In a small robot vacuum all the air passes one filter, and this is its filtering layer. It goes into a plastic frame with a clear opening of 57 x 41 mm. On the dusty side a mesh lies on the frame's grid and keeps fluff away. From the mesh to the frame's open back there is 14.7 mm of depth. Behind that, the clean air has to gather toward a single 30 mm hole in the middle.

The fan makes only 350 Pa in all, so the layer must take as little of it as possible, also when it's half loaded with fine dust. All four edges get sealed into the frame with adhesive. Owners brush the filter clean from the mesh side. One per machine, 30,000 a year.

Laid flat, the opening holds 57 x 41 = 23 cm² of material, which would clog fast and cost too much of the 350 Pa. Folding is the way to get more area into the same frame.

I use felt 0.5 thick in 16 pleats, 12 deep. The developed length is about 400 mm, and times 41 that gives some 160 cm², seven times the flat area, so the air passes at a seventh of the speed.

The pleats' walls stand 1.8 apart from middle to middle, which leaves 1.3 of open gap for air and dust. More pleats would close that gap. The depth stops at 12 because the remaining 2.7 at the back lets air from the outer pleats run across to the hole.

The felt is pressed hot over a comb, which sets the folds, so the block keeps its shape while it is glued in.

The model, in build123d:

```python
"""Filter fleece."""

from functools import cache
from build123d import *

FILTER_SIZE = (60, 44, 16.5)
FILTER_WALL = 1.5
PLEATS = 16
PLEAT_DEPTH = 12
FLEECE_T = 0.5


def straight(sketch, z0, z1, mode=Mode.ADD, on=Plane.XY):
    extrude(on.location * Pos(Z=z0) * sketch, z1 - z0, dir=on.z_dir, mode=mode)


FILTER_ROOM = [size - 2 * FILTER_WALL for size in FILTER_SIZE[:2]]


def pleat_face(grow):
    """One face of the pleats, in x and z: the upper for a positive grow."""
    r = (FILTER_ROOM[0] - FLEECE_T) / (2 * PLEATS - 1) / 2
    low, high, edges = r + FLEECE_T / 2, PLEAT_DEPTH - r - FLEECE_T / 2, []
    for k in range(2 * PLEATS):
        x, side = r * (2 * k + 1 - 2 * PLEATS), (-1) ** k
        edges.append(Edge.make_line((x - side * grow, low if 0 < k < 2 * PLEATS - 1 else 0), (x - side * grow, high)))
        if k < 2 * PLEATS - 1:
            z, bend = high if side > 0 else low, r + side * grow
            edges.append(Edge.make_three_point_arc((x + r - bend, z), (x + r, z + side * bend), (x + r + bend, z)))
    return edges


@cache
def make_filter_fleece():
    """Folded into pleats, it has 160 cm2. Its ends are potted in the frame."""
    upper, lower = pleat_face(FLEECE_T / 2), pleat_face(-FLEECE_T / 2)
    ends = [Edge.make_line(upper[k] @ 0, lower[k] @ 0) for k in (0, -1)]
    with BuildPart() as p:
        straight(Sketch([Face(Wire(upper + lower + ends))]), -FILTER_ROOM[1] / 2, FILTER_ROOM[1] / 2, on=Plane.XZ)
    return p.part


result = make_filter_fleece()
```
